We need 4,200 spacers a year for a small racing quadcopter: each craft has six standing between its two body plates, and a seventh lying between the side plates of its camera cage. Both pairs of plates are held 25 mm apart, and an M3 screw enters each end on the axis, reaching up to 7 mm deep and pulling with about 1 kN. The edges of the cage plates pass 4 mm from the axis of four of the posts, and an antenna mount with sleeves 8 mm in outside diameter pushes over two others, so the post must leave those sleeves a sound wall.

One part serves all seven places, so both ends are alike and it can't be fitted the wrong way round.

It is cut from drawn 6061-T6 bar at its finished diameter of 5 mm, which leaves facing, chamfering, drilling and tapping. At 5 mm it stands about 1.5 mm clear of the cage plates and leaves an 8 mm sleeve a wall of about 1.3 mm.

A 2.5 mm tap drill goes right through, and M3 threads run 8 mm in from each end. The deepest screw reaches 7 mm, so it clamps its plate before it runs out of thread. The wall outside the thread is 1 mm.

The 0.3 mm chamfers and the plates' 3.2 mm holes leave about 7 mm² in contact, so 1 kN presses the end faces with some 140 MPa, about half of the alloy's yield strength.

The model, in FreeCAD:

```python
"""Plain round standoff."""

import FreeCAD as App
import Part
from FreeCAD import Vector

POST_L, POST_D, POST_TAP, POST_EDGE = 25, 5, 8, 0.3
M3 = 3

post = Part.makeCylinder(POST_D / 2, POST_L)
post = post.makeChamfer(POST_EDGE, [e for e in post.Edges if isinstance(e.Curve, Part.Circle)])
for z in (0, POST_L - POST_TAP):
    post = post.cut(Part.makeCylinder(M3 / 2, POST_TAP, Vector(0, 0, z)))
post = post.cut(Part.makeCylinder((M3 - 0.5) / 2, POST_L))  # the tap drill goes right through

result = post
Part.show(result)
```
